A robot's forearm turns about its own length in two bearings at the elbow and carries the wrist. Distances run from its rear end.

- Lock nut M75 × 2 at the rear, up to 15; gear with a 78 mm bore, 15 to 59.
- Taper roller bearings: 80 mm bore, 59 to 88, and 90 mm bore, 152 to 184. A spacer follows the first, up to 92.
- Lip seal for a 120 mm shaft, 186 to 198.
- Wrist at 939: face 156 × 154 mm, 98 mm spigot 6 mm long. M8 threads at (±62, −34), (±34, −62), (−62, 34), (−34, 62); 9 mm holes at (65, 30), (55, 46).
- Inside turns a 36 mm tube, in a bearing 55 × 13 mm from 5 to 18, with a 50 × 7 mm seal ahead of it and a 55 × 2 mm bore circlip behind it.
- 3 kNm of bending at the front bearing, 450 Nm of torsion.
- 1,500 a year.

Bending peaks at the front bearing, just where a bolted joint between spindle and tube would lie. So both are one sand casting in ductile iron, turned at its ends, with ground seats for the bearings and the seal.

At the 90 mm seat the bore is 66 mm: 3 kNm / 50,900 mm³ = 59 MPa. Ahead of the seal the tube swells to 174 mm, then narrows to about 110. Its wall there is 6 to 8 mm, as bending fades toward the wrist.

Diameters step down to the rear, so bearings, spacer and gear all go on from there. The nut clamps gear, rear bearing and spacer against the shoulder at 92. A 10 mm key seat, 5 mm deep, leaves 9 mm of iron over the inner seal's bore.

The wrist flange is 24 mm thick. Six holes are plain. The two that meet holes in the wrist are tapped, as their screws come from that side. An O-ring lies round the spigot.

CAD program (FreeCAD, mm):

```python
"""Forearm tube, along z. Its rear end, from which the brief counts, lies at z = 91."""

import FreeCAD as App
import Part
from FreeCAD import Vector
import math

FOREARM = 1270
CLEAR = {3: 3.4, 4: 4.5, 5: 5.5, 6: 6.6, 8: 9, 10: 11, 12: 13.5, 16: 17.5}
LEAD_IN = 0.5
TIGHT = 0.012
PRESSED = {14: 14.035, 18: 18.03, 22: 22.05, 24: 24.065, 28: 28.055, 78: 78.05}
WRIST_CORD = 3
SQUEEZED = 0.8
SYNC_MARK = (12, 3, 1.5)  # notches that stand in line at each axis' zero

XY = App.Placement()
XZ = App.Placement(Vector(0, 0, 0), App.Rotation(Vector(1, 0, 0), 90))
YZ = App.Placement(Vector(0, 0, 0), App.Rotation(Vector(1, 1, 1), 120))


def corners(du, dv, centre=(0, 0)):
    return [(centre[0] + a * du / 2, centre[1] + b * dv / 2) for a, b in ((1, 1), (-1, 1), (-1, -1), (1, -1))]


NOSE_END = 290
WRIST_SPLIT = -240
TUBE_FLANGE = 24
TUBE_END = FOREARM + WRIST_SPLIT
WRIST_NECK = (-78, 78, -77, 77, 27)
WRIST_SCREWS, SCOOP_SCREWS = [(-62, 34), (-34, 62), (-62, -34), (-34, -62), (34, -62), (62, -34)], [(65, 30), (55, 46)]
CARRIER_PILOT = 98
GEAR_4_KEY = (78, 10, 5, 109, 40)  # shaft, width, sunk, start, length; DIN 6885 A
SPINDLE_SHOULDER = 183
SPINDLE_START = 91
SPINDLE_OUTSIDE = [(75, 104), (72, 107), (PRESSED[78], 151), (80 + TIGHT, SPINDLE_SHOULDER), (88, 239), (90 + TIGHT, 275), (108, 277), (120, NOSE_END + 1.5)]
SPINDLE_INSIDE = [(55, 93.85), (58, 96), (55, 109), (50, 117)]
TUBE_SKIN = [(0, NOSE_END + 1.5), (87, NOSE_END + 1.5), (85, 325, 12), (72, 350, 30), (62, 378, 60), (57, 520, 400), (55, TUBE_END - TUBE_FLANGE - 6), (59, TUBE_END - TUBE_FLANGE + 2), (0, TUBE_END - TUBE_FLANGE + 2)]
TUBE_ROOM = [(0, 80), (23, 80), (23, 150), (33, 200), (33, 296), (62, 310, 6), (62, 344, 10), (54, 378, 40), (50, 520, 400), (49, 975), (43, 995), (43, TUBE_END + 10), (0, TUBE_END + 10)]


def outline(points):
    """A face through (u, v) or (u, v, corner radius)."""
    spots, ends = [Vector(p[0], p[1], 0) for p in points], []
    for k, p in enumerate(spots):
        r = points[k][2] if len(points[k]) > 2 else 0
        if not r:
            ends.append((p,))
            continue
        a = (spots[k - 1] - p).normalize()
        b = (spots[(k + 1) % len(spots)] - p).normalize()
        half = a.getAngle(b) / 2
        middle = (a + b).normalize()
        ends.append((p + a * (r / math.tan(half)), p + middle * (r / math.sin(half) - r), p + b * (r / math.tan(half))))
    edges = []
    for here, after in zip(ends, ends[1:] + ends[:1]):
        if len(here) > 1:
            edges.append(Part.Arc(*here).toShape())
        edges.append(Part.LineSegment(here[-1], after[0]).toShape())
    return Part.Face(Part.Wire(edges))


def oblong(du, dv, centre=(0, 0), r=0):
    return [(*p, r) for p in corners(du, dv, centre)]


def slab(plane, start, end, points):
    """Extrudes an outline on a plane, between two places along x, y or z."""
    way = {id(XY): Vector(0, 0, 1), id(XZ): Vector(0, 1, 0), id(YZ): Vector(1, 0, 0)}[id(plane)]
    face = outline(points)
    face.Placement = App.Placement(way * start, plane.Rotation)
    return face.extrude(way * (end - start))


def spun(profile):
    """Revolves (radius, z) points about z."""
    face = outline(profile)
    face.Placement = XZ
    return face.revolve(Vector(0, 0, 0), Vector(0, 0, 1), 360)


def octagon(row):
    """A section with cut and rounded corners."""
    y0, y1, z0, z1, c = row
    r = 0.7 * c
    return [(*p, r) for p in ((y0 + c, z0), (y1 - c, z0), (y1, z0 + c), (y1, z1 - c), (y1 - c, z1), (y0 + c, z1), (y0, z1 - c), (y0, z0 + c))]


def contour(start, steps, sign):
    """(radius, z) along stepped diameters, with a lead-in at each end and open shoulder. sign: 1 outside, -1 inside."""
    points, z = [], start
    ends = [start] + [end for _, end in steps]
    for k, (d, end) in enumerate(steps):
        for level, other, way in ((z, k - 1, 1), (end, k + 1, -1)):
            free = not 0 <= other < len(steps) or (sign * (d - steps[other][0]) > 2.5 * LEAD_IN and ends[other + 1] - ends[other] > 2.2)
            lead = [(d / 2 - sign * LEAD_IN, level), (d / 2, level + way * LEAD_IN)][::way]
            points += lead if free and end - z > 1.5 else [(d / 2, level)]
        z = end
    return points


def turned(points):
    """Closes a contour to the axis and revolves it."""
    return spun([(0, points[0][1]), *points, (0, points[-1][1])])


def keyseat(key):
    shaft, width, sunk, start, length = key
    return slab(YZ, shaft / 2 - sunk, shaft / 2 + 1, oblong(width, length, (0, start + length / 2), width / 2 - 0.01))


def sync_mark(y, z):
    length, width, depth = SYNC_MARK
    return slab(XZ, y - depth, y + 3, oblong(width, length, (0, z), 1))


def drill(points, d):
    return [Part.makeCylinder(d / 2, TUBE_FLANGE, Vector(x, y, TUBE_END - TUBE_FLANGE)) for x, y in points]


# tube casting
tube = spun(TUBE_SKIN)
tube = tube.fuse(slab(XY, TUBE_END - TUBE_FLANGE, TUBE_END, octagon(WRIST_NECK)))
tube = tube.cut(sync_mark(86.5, NOSE_END + 11))

TUBE_MOUTH = [(CARRIER_PILOT, TUBE_END - SQUEEZED * WRIST_CORD), (CARRIER_PILOT + 8, TUBE_END)]  # pilot, and seat of the O-ring

tube = tube.fuse(turned(contour(SPINDLE_START, SPINDLE_OUTSIDE, 1))).removeSplitter()
tube = tube.cut(spun(TUBE_ROOM))

# bores at both ends, without a lead-in where they meet the room
bore = contour(SPINDLE_START, SPINDLE_INSIDE, -1)
tube = tube.cut(turned(bore[:-2] + [(bore[-2][0], bore[-1][1])]))
bore = contour(TUBE_END - 6.1, TUBE_MOUTH, -1)
tube = tube.cut(turned([(bore[1][0], bore[0][1])] + bore[2:]))

tube = tube.cut(keyseat(GEAR_4_KEY))

# screws, and tapped holes for the scoop screws
for hole in drill(WRIST_SCREWS, CLEAR[8]) + drill(SCOOP_SCREWS, 8):
    tube = tube.cut(hole)

result = tube.removeSplitter()
Part.show(result)
```
